The two blades of our helicopter share one steel spindle, which crosses the rotor hub. It must be able to rock a little in the hub and come back to centre, without metal touching metal. One elastic ring at each end of the hub does this.

From the hub's end face inwards, the seat is 26 mm across and 18 mm deep, with a flat bottom. The spindle carries a steel sleeve, 16 mm across and 17 mm long with its 22 mm flange, which takes the seat's first 1.5 mm. The ring lives in the space between.

Each ring carries one blade's share of the lift, 220 N across the spindle, with a ripple 20 times a second. The blades' outward pull stays in the spindle. Expect 0 to 40 °C, rain, grease and crop chemicals. It should be pushed in and out by hand, and we need 400 a year.

This is a stiff spring in a 5 mm gap, so the material matters more than the shape. Polyurethane of 95 Shore A is firm enough: 220 N over 16 × 15.5 mm of sleeve is 0.89 MPa. It also stands grease and can be injection moulded, which suits a plain ring at 400 a year.

The ring must stay tight on both sides while it rocks, or it will chatter and wear. I make it 26.1 mm outside for the 26 mm seat, and 15.9 mm inside for the 16 mm sleeve. That preloads the wall all round, and the hand can still push the sleeve in. The wall is squeezed by 0.1 mm in 5.1 mm, or 2%, which at a modulus of about 45 MPa puts some 1.4 MPa on the sleeve. Over π × 16 × 15.5 = 779 mm², with a greased friction of 0.1, the sleeve needs about 110 N to go in, and far more dry, so it is greased first. A 15.6 mm bore would squeeze the wall by 5% and need about 250 N even when greased, which is too tight for the hand. At 15.9 mm the ring still stays tight, as the lift relieves one side of the sleeve by only 220 / (π × 8 × 15.5) = 0.6 MPa.

Between flange and seat bottom there are 18 - 1.5 = 16.5 mm. I make the ring just as long, 16.5 mm, because polyurethane hardly changes its volume. Pressed into the gap, its section shrinks from 336 to 330 mm², so it grows to 16.5 × 336 / 330 = 16.8 mm, and the flange squeezes it by 0.3 mm and takes up end play. A ring 16.8 mm long with a 15.6 mm bore would grow to 16.8 × 344 / 330 = 17.5 mm, and the flange would have to squeeze it by 1.0 mm. The gate sits at the rim on the parting line. Stiffness and life at 20 Hz are to be tested, as is resistance to the chemicals.

CAD program (FreeCAD, mm):

```python
"""Head damper. It stands on the seat's bottom at z = 0; +z points out to the hub's end face."""

import FreeCAD as App
import Part
from FreeCAD import Vector

DAMPER = (16, 26, 18)
DAMPER_SQUEEZE, DAMPER_STRETCH, DAMPER_L = 0.1, 0.1, 16.5  # polyurethane of 95 Shore A; it is as long as its room behind the steel sleeve's flange, and would grow by 0.3 when pressed into its gap


def make_head_damper():
    damper = Part.makeCylinder((DAMPER[1] + DAMPER_SQUEEZE) / 2, DAMPER_L)
    hole = Part.makeCylinder((DAMPER[0] - DAMPER_STRETCH) / 2, DAMPER_L + 2, Vector(0, 0, -1))
    return damper.cut(hole)


result = make_head_damper()
Part.show(result)
```
